Design the left half of a stair-climbing chair's gear case, packed with grease and carrying a brake. From the output axis, with depths outward from the joint face, it holds a 47 × 12 bearing at 43.5 mm depth with a 35 × 7 seal outside it, a 32 × 9 bearing 59 mm along the shaft line, and 26 × 8 bearings at 109.6 and 154.6 mm, these three starting at 45.5 mm. Gear wheels 96.4, 85.3 and 78.2 mm across turn on the first three shafts and reach 11.5, 28.5 and 41.5 mm deep. The brake seats at 58.5 mm depth round the last shaft, on three M4 screws on a 72 mm circle with a 22 × 4 shaft seal; a 4 mm frame plate at 62.5 mm, with a 0.5 mm shim before it, has a 40 mm locating slot and four M8 holes at 31 mm radius, 18.5, 168.5, 228.5 and 318.5° up from the shaft line's front; peak torque is 150 N m, nosings pass at 63 mm, and 300 are needed yearly.

This half is a deep bowl, 45.5 mm from joint to floor, so the meshed train can slide into it as one before the case is closed. It is sand cast in A356, since 300 a year would not repay a die. Side walls are 4.5 mm with 1.5° of draft, and a core forms the inside.

The output bearing starts 2 mm nearer the joint than the floor does. A boss therefore stands 5 mm up from the floor round its bore and gives it a full seat.

All bearing seats are 0.3 mm deeper than their bearings, so closing the case does not clamp the shafts endways.

Six ears have M6 threads 13 mm deep. Of the two 5 mm dowel holes, the front one places the half. The rear one is a slot 1 mm longer than wide that points at the first, so it only stops rotation and small spacing errors do no harm.

CAD program (build123d, mm):

```python
"""Case left. Z is the output axis and the chair's y, and points outward; the joint face lies at z = 12.5. The other shafts lie toward -X, and Y points down."""

from functools import cache
from math import asin, atan2, cos, degrees, dist, hypot, radians, sin, tan
from build123d import *

SIDES = (-1, 1)  # right, left
PLATE_T = 4
PLATE_Y = 79
NECK_SHIM = 0.5
M6_CLEAR = 6.6
GEAR_LINE = 3.5
STAGE_1, STAGE_2, STAGE_3 = (1, 13, 77), (1.25, 14, 67), (2, 12, 47)  # module, pinion, wheel
THIRD_X = -STAGE_3[0] * sum(STAGE_3[1:]) / 2
SECOND_X = THIRD_X - STAGE_2[0] * sum(STAGE_2[1:]) / 2
MOTOR_X = SECOND_X - STAGE_1[0] * sum(STAGE_1[1:]) / 2
B6005 = (25, 47, 12)
B6002 = (15, 32, 9)
B6000 = (10, 26, 8)
OUTPUT_SEAL, INPUT_SEAL = (24, 35, 7), (10, 22, 4)
CASE_R, CASE_MOTOR_R, CASE_WALL, CASE_FLOOR, CASE_PAD, CASE_DRAFT, CASE_STOCK = 55, 48, 4.5, 8, 5, 1.5, 2
JOINT_Y, GASKET_T, FLOOR_Y = 12, 0.5, {-1: -2, 1: 58}
NECK_R, NECK_ROOM_R, NECK_IN, NECK_Y, SPIGOT_D = 40, 36.5, 53, PLATE_Y - PLATE_T - NECK_SHIM, 40
OUTPUT_SEAT_Y, END_PLAY = 56, 0.3
MOUNT_R, MOUNT_ANGLES, MOUNT_DEPTH = 31, (15, 165, 225, 315), 16.5
EAR_R, EAR_OUT, EAR_H, EAR_THREAD = 6.5, 1, {-1: 23, 1: 17}, 13  # the ears stay inside the 63 at which nosings pass
DOWEL_DEPTH, DOWEL_SLOT, BRAKE_DEPTH, SPOT_FACE, SPOT_D, PAD_CLEAR_R = 7, 1, 10.5, 2.5, 13, 43  # the rear dowel's slot is so much longer than wide
MOTOR_SPIGOT = 40
MOTOR_PCD = 76
BRAKE_PCD = 72
BRAKE_ANGLES = (30, 150, 270)
LEAD_IN = 0.5
SEAT_FIT = 0.01
DOWEL_FIT = 0.02


def polar(length, angle, start=(0, 0)):
    return start[0] + length * cos(radians(angle)), start[1] + length * sin(radians(angle))


def tangents(circles):
    """Start, end and heading of the straights between circles (x, y, r); r is positive for a left turn."""
    runs = []
    for (ax, ay, ar), (bx, by, br) in zip(circles, circles[1:]):
        way = degrees(atan2(by - ay, bx - ax) - asin(max(-1, min(1, (br - ar) / hypot(bx - ax, by - ay)))))
        runs.append((polar(ar, way - 90, (ax, ay)), polar(br, way - 90, (bx, by)), way))
    return runs


def course(circles, offset=0, closed=False):
    """The straights and arcs that run round the circles, shifted to the right by offset."""
    circles = [(x, y, r + offset) for x, y, r in circles]
    runs, edges = tangents(circles + circles[:1] * closed), []
    for (start, end, way), after in zip(runs, runs[1:] + [runs[0] if closed else None]):
        if dist(start, end) > 1e-4:
            edges.append(Edge.make_line(start, end))
        if after and dist(end, after[0]) > 1e-4:
            edges.append(Edge.make_tangent_arc(end, polar(1, way), after[0]))
    return edges


def hull(*circles):
    return Face(Wire(course(list(circles), closed=True)))


def level(z):
    return Plane.XY.offset(z)


PAD_Y = {side: FLOOR_Y[side] + side * (CASE_FLOOR + CASE_PAD) for side in SIDES}
CASE_JOINT = {-1: JOINT_Y, 1: JOINT_Y + GASKET_T}
MOUNT_HOLES = [polar(MOUNT_R, -angle - GEAR_LINE) for angle in MOUNT_ANGLES]
MOTOR_HOLES = [(MOTOR_X, side * MOTOR_PCD / 2) for side in SIDES]
BRAKE_HOLES = [polar(BRAKE_PCD / 2, angle, (MOTOR_X, 0)) for angle in BRAKE_ANGLES]


def case_ear(x=None, side=0, angle=0):
    """The place of an ear: on a flank at x, or at an angle round one end of the case."""
    if x is not None:
        return x, side * (CASE_R + (CASE_MOTOR_R - CASE_R) * x / MOTOR_X + EAR_OUT)
    return polar(CASE_R + EAR_OUT, angle) if abs(angle) < 90 else polar(CASE_MOTOR_R + EAR_OUT, angle, (MOTOR_X, 0))


SCREW_EARS = [case_ear(angle=30), case_ear(angle=-40), case_ear(-50, -1), case_ear(-125, -1), case_ear(angle=180), case_ear(-80, 1)]
DOWEL_EARS = [case_ear(angle=0), case_ear(-130, 1)]
DOWEL_LINE = degrees(atan2(DOWEL_EARS[1][1] - DOWEL_EARS[0][1], DOWEL_EARS[1][0] - DOWEL_EARS[0][0]))


def case_rim(grow=0):
    return hull((0, 0, CASE_R + grow), (MOTOR_X, 0, CASE_MOTOR_R + grow))


def case_ears():
    with BuildSketch(mode=Mode.PRIVATE) as ears:
        with Locations(*SCREW_EARS, *DOWEL_EARS):
            Circle(EAR_R)
    return ears.sketch


def at_level(z):
    return lambda edge: all(abs(v.Z - z) < 1e-4 for v in edge.vertices())


@cache
def case_body(side):
    """The outside of a case half as cast, with its machining stock. Z is the chair's y."""
    rim, back, out = CASE_JOINT[side] - side * CASE_STOCK, FLOOR_Y[side] + side * CASE_FLOOR, (0, 0, side)
    neck = PLATE_Y + CASE_STOCK - abs(back)
    with BuildPart(mode=Mode.PRIVATE) as case:
        with BuildSketch(level(rim)):
            add(case_rim())
        extrude(amount=abs(back - rim), dir=out, taper=CASE_DRAFT)
        fillet(case.edges().filter_by(at_level(back)), 3)
        with BuildSketch(level(back)):
            Circle(NECK_R + neck * tan(radians(CASE_DRAFT)))
        extrude(amount=neck, dir=out, taper=CASE_DRAFT)
        with BuildSketch(level(back)):
            with Locations((MOTOR_X, 0)):
                Circle(CASE_MOTOR_R - 7)
        extrude(amount=CASE_PAD + CASE_STOCK, dir=out, taper=CASE_DRAFT)
        with BuildSketch(level(back)):
            add(hull((MOTOR_X, 0, 21), (0, 0, 21)))
        extrude(amount=CASE_PAD + CASE_STOCK, dir=out, taper=CASE_DRAFT)
        fillet(case.faces().filter_by(at_level(back))[0].inner_wires()[0].edges(), 2)
        with BuildSketch(level(rim)):
            add(case_ears())
        extrude(amount=EAR_H[side] + CASE_STOCK, dir=out, taper=CASE_DRAFT)
        if side < 0:
            with BuildSketch(level(back)):
                with Locations(*MOTOR_HOLES):
                    Circle(5.5)
            extrude(amount=CASE_PAD + CASE_STOCK, dir=out, taper=CASE_DRAFT)
    return case.part


@cache
def case_room(side):
    """The room for the gears, which a sand core forms."""
    rim, floor, out = CASE_JOINT[side] - side * CASE_STOCK, FLOOR_Y[side], (0, 0, side)
    with BuildPart(mode=Mode.PRIVATE) as room:
        with BuildSketch(level(rim)):
            add(case_rim(-CASE_WALL))
        extrude(amount=abs(floor - rim), dir=out, taper=CASE_DRAFT)
        fillet(room.edges().filter_by(at_level(floor)), 3)
        with BuildSketch(level(floor)):
            Circle(NECK_ROOM_R)
        if side < 0:
            extrude(amount=NECK_IN + floor, dir=out, taper=CASE_DRAFT)
            fillet(room.edges().filter_by(at_level(-NECK_IN)), 3)
        else:
            extrude(amount=floor - NECK_IN, dir=(0, 0, -1), taper=10, mode=Mode.SUBTRACT)
            fillet(room.faces().filter_by(at_level(floor))[0].inner_wires()[0].edges(), 2)
    return room.part


def case_bores(side):
    """The machined bores of a case half: x, diameter, and the y at which each ends."""
    floor, play = FLOOR_Y[side], END_PLAY * (side > 0)
    seat = lambda x, bearing: (x, bearing[1] + SEAT_FIT, floor + side * (bearing[2] + play))
    relief = lambda x, bearing: (x, bearing[1] - 7, floor + side * (bearing[2] + 1))
    bores = [(0, B6005[1] + SEAT_FIT, side * (OUTPUT_SEAT_Y + B6005[2] + play)), (0, OUTPUT_SEAL[1], side * PLATE_Y),
             seat(THIRD_X, B6002), relief(THIRD_X, B6002), seat(SECOND_X, B6000), relief(SECOND_X, B6000)]
    return bores + ([seat(MOTOR_X, B6000), (MOTOR_X, INPUT_SEAL[1], PAD_Y[1])] if side > 0 else [(MOTOR_X, MOTOR_SPIGOT, PAD_Y[-1])])


def case_mouths(side):
    """The bores that have a lead-in: x, diameter, the y of the mouth, and the way that it looks."""
    bores = case_bores(side)
    inner = [(x, d, FLOOR_Y[side] if x else side * NECK_IN, -side) for x, d, _ in bores[:8 if side > 0 else 6:2]]
    return inner + [(0, OUTPUT_SEAL[1], side * PLATE_Y, side), (*bores[-1][:2], PAD_Y[side], side)]


def case_half(side):
    joint, floor, out, back = CASE_JOINT[side], FLOOR_Y[side], (0, 0, side), (0, 0, -side)
    with BuildPart() as case:
        add(case_body(side))
        add(case_room(side), mode=Mode.SUBTRACT)

        def bore(z, way, depth, d, *places):
            extrude(Sketch([Face(Wire.make_circle(d / 2, Plane((x, y, z)))) for x, y in places]), depth, way, mode=Mode.SUBTRACT)

        split(bisect_by=Plane((0, 0, joint), z_dir=out))
        split(bisect_by=Plane((0, 0, side * PLATE_Y), z_dir=back))
        with BuildSketch(level(side * NECK_Y)):
            Circle(CASE_R)
            Circle(SPIGOT_D / 2, mode=Mode.SUBTRACT)
        extrude(amount=PLATE_Y - NECK_Y, dir=out, mode=Mode.SUBTRACT)
        with BuildSketch(level(PAD_Y[side])):
            with Locations((MOTOR_X / 2 - CASE_R / 2, 0)):
                Rectangle(CASE_R - MOTOR_X + 2 * CASE_R, 2 * CASE_R)
            Circle(PAD_CLEAR_R, mode=Mode.SUBTRACT)
        extrude(amount=CASE_STOCK, dir=out, mode=Mode.SUBTRACT)
        for x, d, end in case_bores(side):
            bore(joint, out, abs(end - joint), d, (x, 0))
        for x, d, mouth, way in case_mouths(side):
            with Locations(Plane((x, 0, mouth), z_dir=(0, 0, -way))):
                Cone(d / 2 + LEAD_IN, d / 2 - LEAD_IN, 2 * LEAD_IN, align=(Align.CENTER, Align.CENTER, Align.MIN), mode=Mode.SUBTRACT)
        bore(side * NECK_Y, back, MOUNT_DEPTH, 8, *MOUNT_HOLES)  # M8
        bore(joint, out, DOWEL_DEPTH, 5 + side * DOWEL_FIT, *DOWEL_EARS)
        if side > 0:
            with BuildSketch(level(joint)):  # the front dowel places this half; the rear one, in a slot that points at it, only keeps it from turning
                with Locations(DOWEL_EARS[1]):
                    SlotCenterToCenter(DOWEL_SLOT, 5 + DOWEL_FIT, rotation=DOWEL_LINE)
            extrude(amount=DOWEL_DEPTH, mode=Mode.SUBTRACT)
            bore(joint, out, EAR_THREAD, 6, *SCREW_EARS)  # M6
            bore(PAD_Y[1], back, BRAKE_DEPTH, 4, *BRAKE_HOLES)  # M4
        else:
            bore(joint, out, EAR_H[-1], M6_CLEAR, *SCREW_EARS)
            bore(joint - EAR_H[-1] + SPOT_FACE, out, SPOT_FACE + 1, SPOT_D, *SCREW_EARS)
            bore(floor + 1, out, CASE_FLOOR + CASE_PAD + 1, 5, *MOTOR_HOLES)  # M5
    return case.part


@cache
def make_case_left():
    return case_half(1)


result = make_case_left()
```
